This closes a busway's plug-in outlet. It must stay attached, open by at least 170° with one finger (20 N at most) and then lie out of the way. 3,000 a year, indoors.

Datum: outlet middle, cover face z 0. The outlet's body is 116 x 177 up to z 16.5; above that a rim of 111.4 x 171 rises to z 22.5. Hinge forks at x ±43 have 11.7 mm between cheeks and take 5 mm pins at y 94.5, z 13. A rubber ring each side needs 1.35. At the front the body offers a nib, 2.4 wide, that reaches y −81.5 at z 13.2 to 13.7, below an opening of 19 x 5 centred at y −81.75. The nib's underside slopes down to the front wall at 45°, so that a lift frees the catch; its top slopes at 30° from the vertical, to shut. Nothing may rise above z 24.5 when shut, nor when open as far as y 190, because a box sits there. A block's edge at y 251, z 24.5 is what the open part lands on.

The catch has to flex and the hinge has to survive years of handling, so the lid is moulded in tough, flame-retardant PC with both built in.

The roof is 1.6 mm and the skirt 2. The skirt laps the rim with 0.3 mm at the sides and 1 at the ends, which leaves room to swing. The top is level with z 24.5. Two arms end in closed eyes, 9 mm wide, that can't come off their pins. The lid opens to 171.6°, and at y 190 its highest edge is near z 23.6.

The catch is a tongue, 16 x 1.1 and 12 long, with a window for the nib. Passing the nib bends it 0.8 mm about 10.5 below its root: a strain of 1.5 x 1.1 x 0.8/10.5² = 1.2%, which PC takes repeatedly. That needs about 9 N; friction adds to it, so the 20 N is to be tested. A finger tab stands out about 15 mm at the front, where the lever is longest.

The part in CadQuery (millimetres):

```python
"""Outlet lid."""

from math import radians, tan
import cadquery as cq

LIP_OUT = 24.5
OUTLET_W, OUTLET_L, OUTLET_R, DRAFT = 116, 177, 5, 1
LID_H, LID_EDGE = 8, 2
LID_T, ROOF_T = 2, 1.6  # skirt and roof
DIMPLE_D, DIMPLE_H, GATE_D = 6, 0.3, 3  # the gate's stub, trimmed flush in the middle of the lid
GRIP_ROOT, GRIP_TIP, GRIP_L, GRIP_H, GRIP_R = 29, 16, 14, 5, 2.5  # finger tab
GRIP_WALL, GRIP_BEAD, GRIP_BEAD_H, GRIP_EDGE, BLEND_R = 1.5, 0.8, 1, 0.8, 0.4
KNUCKLE_X, KNUCKLE_W, KNUCKLE_R, KNUCKLE_TOP = 43, 9, 4.5, 22
HINGE_Z = 13  # low, so that the open lid sinks between the cover's lips and a box seats over it
KNUCKLE_GAP = 1.5
STRAP_T = 2.8
STRAP_R = 0.5
KNUCKLE_CORE_D, KNUCKLE_CORE_Z = 3, 18.7  # a hole cores out the arm above each closed eye
KNUCKLE_BORE = 5.2
BASE_T = 2
ROOT_R = 0.6
RIM_SWING = 1
TONGUE_W, TONGUE_T, TONGUE_L, TONGUE_GAP = 16, 1.1, 12, 1.2  # the lid's catch lies inside the base, away from the finger
EYE_W = 4
EYE_H = 3.5
EYE_BAR = 1.5
SEAM_Z = LIP_OUT - LID_H
RIM_L = OUTLET_L - 2 * (LID_T + RIM_SWING)
HINGE_Y, STRAP_Z = OUTLET_L / 2 + KNUCKLE_GAP + KNUCKLE_R, KNUCKLE_TOP - STRAP_T
ARM_HOLES = ((KNUCKLE_BORE, HINGE_Z), (KNUCKLE_CORE_D, KNUCKLE_CORE_Z))
TONGUE_Y = BASE_T + TONGUE_GAP - RIM_L / 2  # its face toward the nib
TONGUE_ROOT = LIP_OUT - ROOF_T
CATCH_Z = TONGUE_ROOT - TONGUE_L + EYE_BAR


def lean(height, angle):
    return height * tan(radians(angle))


def rounded_rect(width, length, radius):
    return cq.Sketch().rect(width, length).vertices().fillet(radius)


def grip_outline(grow):
    """The finger tab's plan, which runs into the lid's skirt; shrunk, the hollow under it."""
    front = -OUTLET_L / 2
    back = front + LID_T / 2 + min(grow, 0) / 2
    root, tip = GRIP_ROOT / 2 + grow, GRIP_TIP / 2 + grow / 2
    tip_y = front - GRIP_L - grow
    return (
        cq.Sketch()
        .polygon([(-tip, tip_y), (tip, tip_y), (root, back), (-root, back), (-tip, tip_y)])
        .vertices("<Y")
        .fillet(GRIP_R + grow)
    )


def catch_eye():
    """The window in the lid's tongue, which snaps over the base's nib."""
    return (
        cq.Workplane("XZ", origin=(0, TONGUE_Y + TONGUE_T, CATCH_Z + EYE_H / 2))
        .rect(EYE_W, EYE_H)
        .extrude(2 * TONGUE_T)
        .edges("|Y")
        .fillet(BLEND_R)
    )


def hinge_arm():
    """The right arm, about its middle plane: a strap from the lid's skirt, and a closed eye beneath it. Its holes widen outward as their cores leave."""
    front, back, belly, skirt = HINGE_Y - KNUCKLE_R, HINGE_Y + KNUCKLE_R, lean(SEAM_Z - HINGE_Z, DRAFT), (OUTLET_L - LID_T) / 2
    strap_end = front - lean(STRAP_Z - HINGE_Z, DRAFT)
    arm = (
        cq.Workplane("YZ")
        .moveTo(front, HINGE_Z)
        .threePointArc((HINGE_Y, HINGE_Z - KNUCKLE_R), (back, HINGE_Z))
        .lineTo(back + belly, SEAM_Z)
        .lineTo(back - belly, KNUCKLE_TOP)
        .lineTo(skirt, KNUCKLE_TOP)
        .lineTo(skirt, STRAP_Z)
        .lineTo(strap_end, STRAP_Z)
        .close()
        .extrude(KNUCKLE_W / 2, both=True)
        .edges(cq.selectors.NearestToPointSelector((0, back - belly, KNUCKLE_TOP)))
        .fillet(KNUCKLE_R)
        .edges(cq.selectors.NearestToPointSelector((0, strap_end, STRAP_Z)))
        .fillet(STRAP_R)
    )
    for bore, z in ARM_HOLES:
        arm = arm.cut(
            cq.Workplane(
                obj=cq.Solid.makeCone(
                    bore / 2,
                    bore / 2 + lean(KNUCKLE_W, DRAFT),
                    KNUCKLE_W,
                    cq.Vector(-KNUCKLE_W / 2, HINGE_Y, z),
                    cq.Vector(1, 0, 0),
                )
            )
        )
    return arm


seam = cq.Workplane("XY", origin=(0, 0, SEAM_Z))
arm = hinge_arm().translate((KNUCKLE_X, 0, 0))

room = (
    seam.placeSketch(rounded_rect(OUTLET_W - 2 * LID_T, OUTLET_L - 2 * LID_T, OUTLET_R - LID_T))
    .extrude(LID_H - ROOF_T, taper=DRAFT)
    .faces(">Z")
    .edges()
    .fillet(ROOT_R)
)
# a chamfer leads the skirt over the base's rim
room = room.union(
    seam.placeSketch(
        rounded_rect(OUTLET_W - 2 * (LID_T - ROOT_R), OUTLET_L - 2 * (LID_T - ROOT_R), OUTLET_R - LID_T + ROOT_R)
    ).extrude(LID_T, taper=45)
)

finger_room = (
    seam.placeSketch(grip_outline(-GRIP_WALL))
    .extrude(GRIP_H - LID_T, taper=3 * DRAFT)
    .faces(">Z")
    .edges()
    .fillet(ROOT_R)
)
finger_tab = (
    seam.placeSketch(grip_outline(0))
    .extrude(GRIP_H, taper=3 * DRAFT)
    .faces(">Z")
    .edges("not >Y")
    .fillet(GRIP_EDGE)
)
grip_bead = seam.placeSketch(grip_outline(GRIP_BEAD)).extrude(GRIP_BEAD_H, taper=3 * DRAFT)
bead_top = cq.Solid.extrudeLinear(grip_bead.faces(">Z").val(), cq.Vector(0, 0, GRIP_BEAD_H), 45)
grip_bead = grip_bead.union(cq.Workplane(obj=bead_top))

dimple = cq.Workplane(
    obj=cq.Solid.makeCone(
        DIMPLE_D / 2 - 2 * DIMPLE_H, DIMPLE_D / 2, DIMPLE_H, cq.Vector(0, 0, LIP_OUT - DIMPLE_H), cq.Vector(0, 0, 1)
    )
)
gate = cq.Workplane("XY", origin=(0, 0, LIP_OUT - DIMPLE_H)).circle(GATE_D / 2).extrude(DIMPLE_H)

lid = (
    seam.placeSketch(rounded_rect(OUTLET_W, OUTLET_L, OUTLET_R))
    .extrude(LID_H, taper=DRAFT)
    .faces(">Z")
    .edges()
    .fillet(LID_EDGE)
    .cut(dimple.cut(gate))
    .union(finger_tab)
)
lid = lid.edges(
    cq.selectors.BoxSelector(
        (-GRIP_ROOT, -OUTLET_L / 2, SEAM_Z + BLEND_R),
        (GRIP_ROOT, BLEND_R - OUTLET_L / 2, SEAM_Z + GRIP_H + BLEND_R),
    )
).fillet(BLEND_R)
lid = lid.union(grip_bead).union(arm).union(arm.mirror("YZ"))

back = lid.faces(cq.selectors.NearestToPointSelector((0, OUTLET_L / 2, STRAP_Z))).val()
lid = lid.newObject([edge for wire in back.innerWires() for edge in wire.Edges()]).fillet(STRAP_R)
lid = lid.cut(room).cut(finger_room)

tongue = (
    cq.Workplane("XY", origin=(0, TONGUE_Y + TONGUE_T / 2, TONGUE_ROOT))
    .rect(TONGUE_W, TONGUE_T)
    .extrude(-TONGUE_L, taper=DRAFT / 2)
)
lid = lid.union(tongue)
roof = lid.faces(cq.selectors.NearestToPointSelector((0, 0, TONGUE_ROOT))).val()
lid = lid.newObject(roof.innerWires()[0].Edges()).fillet(BLEND_R)
lid = lid.cut(catch_eye())

result = lid
```
